- The lifting arm of a tracked tug swings on two M20 bolts, one on each side of the hull. This part receives a bolt behind the hull's side wall.
- Wall: steel, 4 mm thick, with a hole of 25.3 mm on the bolt's axis. Datum: the bolt's axis at the wall's outer face.
- The bolt clamps a sleeve of 24.8 mm outside and 20.2 mm bore, whose end lies in the plane of the outer face. The bolt reaches 24.5 mm inward from there.
- Tightened to 60 N m, about 15 kN of clamp.
- The arm adds up to 2.5 kN across the bolt, 16 mm outside the wall.
- Inside the hull, a deck lies 16 mm below the axis and an upright band 16 mm behind it.
- The bolt is removed for service, with no access to hold a nut.
- 80 a year, in salt air.

With no room for a spanner inside, the thread must be fixed to the hull. A 4 mm wall is too thin for M20, so a turned S355 boss is welded in and tapped afterwards, when heat can no longer distort the thread.

The boss is 30 mm in diameter. That leaves 1 mm to the deck and to the band, and a 5 mm wall round the thread. It reaches 21 mm behind the wall, and with its spigot makes 25 mm of thread for the bolt's 24.5 mm.

The 25 mm spigot fills the wall's hole and centres the boss. The shoulder behind it bears on the wall's inner face. The sleeve stands on the spigot's end, flush with the wall, so the 15 kN of clamp closes inside the boss and does not hang on the weld.

CAD program (build123d, mm):

```python
"""Pivot boss. z = 0 is its shoulder, on the wall's inner face, and z points outward; the brief's datum lies at z = 4."""

from build123d import *

LEAD_IN = 0.5
WALL_T = 4
BOSS_D, BOSS_L, BOSS_SPIGOT_D = 30, 21, 25


def half_section(*points):
    """The (radius, z) outline of a turned piece."""
    with BuildSketch(Plane.XZ, mode=Mode.PRIVATE) as section:
        with BuildLine():
            Polyline(*points, close=True)
        make_face()
    return section.sketch


c, r, spigot = LEAD_IN, BOSS_D / 2, BOSS_SPIGOT_D / 2
section = half_section((0, -BOSS_L), (r - c, -BOSS_L), (r, c - BOSS_L), (r, 0), (spigot, 0), (spigot, WALL_T - c), (spigot - c, WALL_T), (0, WALL_T))
with BuildPart() as boss:
    revolve(section, Axis.Z)
    Hole(20 / 2)

result = boss.part
```
